Each side of a patient hoist's spreader bar needs an arm from the centre piece out to the harness hook.

Origin at the centre piece's middle, x outward, y up:
- Socket in the centre piece: level, 38.2 mm bore, from x 23 to its mouth at x 73.
- The outer end must lie at x 203, y -28 and point 15° downward. A round plate, 38 mm across, closes it and carries the hook.
- The strap pulls down at x 231 with 750 N, half of a 150 kg patient.
- The arm hangs near the patient's head: smooth, light, no corners.
- Both sides take the same piece, 120 a year.

Round tube fits the socket, has no corners and is light for its strength. I take S235 tube of 38 x 2 mm, sawn and bent once.

The bending moment is largest at the socket's mouth: 750 N x 158 mm = 119 N m. With a section modulus of 1,935 mm³ that is 61 MPa, about a quarter of the yield strength.

The first 60 mm are straight, so the tube fills the 50 mm socket and leaves 10 mm before the bend for the weld. The bend turns 15° on a 120 mm radius, about three diameters, which keeps the thin wall from folding. A straight run of 92 mm brings the end to its place. The whole arm is about 183 mm long.

The model, in CadQuery:

```python
"""Spreader arm."""

import math
import cadquery as cq

SLEEVE_L = 146
SLEEVE_SOCKET = 50
BOW_D, BOW_WALL, BOW_FLAT, BOW_R, BOW_ANGLE, BOW_RUN = 38, 2, 60, 120, 15, 92

start = SLEEVE_L / 2 - SLEEVE_SOCKET
angle = math.radians(BOW_ANGLE)

path = (
    cq.Workplane("XY")
    .moveTo(start, 0)
    .lineTo(start + BOW_FLAT, 0)
    .tangentArcPoint((BOW_R * math.sin(angle), -BOW_R * (1 - math.cos(angle))))
    .polarLine(BOW_RUN, -BOW_ANGLE)
)

result = (
    cq.Workplane("YZ", origin=(start, 0, 0))
    .circle(BOW_D / 2)
    .circle(BOW_D / 2 - BOW_WALL)
    .sweep(path)
)
```
